A small robot arm stands on a hollow column. This part joins the arm's foot to the column's top.

Angles are about the common vertical axis.

- Column, below: 128 mm across, with four M8 threads 20 mm deep on a 108 mm circle, at 30°, 150°, 210° and 330°.
- Foot, above: a flat ring, 128 mm outside and 88 mm inside. It has four 6.6 mm holes on a 110 mm circle, at 45°, 135°, 225° and 315°. Its M6 screws reach 11 mm below its sole.
- Two 5 × 12 mm dowels locate the foot, on the same circle at 90° and 270°. The foot's holes for them are 7 mm deep.
- Nothing may stand up under the foot.
- Load: up to 125 N m in any direction when the arm's brake catches, and 14 kg of weight.
- Indoors, wiped daily.
- 3,000 a year.

The two hole patterns lie almost on one circle, so the column's screw heads end up under the foot and have to be sunk. That settles the thickness. Each M8 head is 8 mm high and lies in a 15 mm counterbore 9 mm deep; in a 20 mm plate, 11 mm stay under it. The same thickness takes M6 threads 14 mm deep, blind, for screws that need 11.

Between an M8 counterbore and the next M6 thread 3.8 mm of metal remain. The foot's screws stand up to 110 mm apart, so 125 N m pulls one with up to 125,000 / 110 = 1,140 N, which is light for M6 in aluminium.

The dowel holes are 4.97 mm, to grip the pins, and 6 mm deep, so that 6 mm stand proud.

I turn it from 6061-T6, 220 mm across with 1 mm chamfers, then drill and tap it. Anodising stands up to the wiping.

CAD program (build123d, mm):

```python
"""Pedestal disc."""

import math
from build123d import *

PITCH = {2.5: 0.45, 3: 0.5, 4: 0.7, 5: 0.8, 6: 1, 8: 1.25}
CLEAR = {2.5: 2.9, 3: 3.4, 4: 4.5, 6: 6.6, 8: 9}
DOWEL_GRIP = 0.03
DISC_D, DISC_H = 220, 20
COLUMN_BOLT_R, COLUMN_BOLT_ANGLES, COLUMN_COUNTERBORE, DISC_PIN_DEPTH, DISC_TAP = 54, (30, 150, 210, 330), (15, 9), 6, 14
FOOT_BOLT_R = 55
FOOT_PIN = 5
FOOT_PIN_ANGLES = (90, 270)
BASE = (Align.CENTER, Align.CENTER, Align.MIN)


def polar(r, angle, *z):
    return (r * math.cos(math.radians(angle)), r * math.sin(math.radians(angle)), *z)


def circle_of(count, r, start=0.0):
    return [polar(r, start + 360 * k / count) for k in range(count)]


def at_angles(r, angles):
    return [polar(r, angle) for angle in angles]


def section(points):
    """Half section for a revolve about z, from corners (radius, z) or (radius, z, fillet)."""
    with BuildSketch(Plane.XZ) as half:
        with BuildLine():
            Polyline(*[p[:2] for p in points], close=True)
        make_face()
        for r, z, radius in (p for p in points if len(p) == 3):
            fillet(half.vertices().sort_by_distance((r, z, 0))[0], radius)
    return half.sketch


def drill(spots, d, z0, z1):
    with Locations(*[(x, y, min(z0, z1)) for x, y in spots]):
        Cylinder(d / 2, abs(z1 - z0), align=BASE, mode=Mode.SUBTRACT)


def tap_drill_depth(d, depth):
    return depth + 2 * PITCH[d]


def tap_blind(spots, d, z0, z1):
    drill(spots, d, z0, z1)
    drill(spots, d - PITCH[d], z0, z0 + math.copysign(tap_drill_depth(d, abs(z1 - z0)), z1 - z0))


FOOT_BOLTS, FOOT_PINS, COLUMN_BOLTS = circle_of(4, FOOT_BOLT_R, 45), at_angles(FOOT_BOLT_R, FOOT_PIN_ANGLES), at_angles(COLUMN_BOLT_R, COLUMN_BOLT_ANGLES)
DISC_EDGE = [(DISC_D / 2 - 1, 0), (DISC_D / 2, 1), (DISC_D / 2, DISC_H - 1), (DISC_D / 2 - 1, DISC_H)]

with BuildPart() as disc:
    revolve(section([(0, 0), *DISC_EDGE, (0, DISC_H)]), Axis.Z)
    tap_blind(FOOT_BOLTS, 6, DISC_H, DISC_H - DISC_TAP)
    drill(FOOT_PINS, FOOT_PIN - DOWEL_GRIP, DISC_H - DISC_PIN_DEPTH, DISC_H)
    drill(COLUMN_BOLTS, CLEAR[8], 0, DISC_H)  # M8 bolts into the column
    drill(COLUMN_BOLTS, COLUMN_COUNTERBORE[0], DISC_H - COLUMN_COUNTERBORE[1], DISC_H)

result = disc.part
```
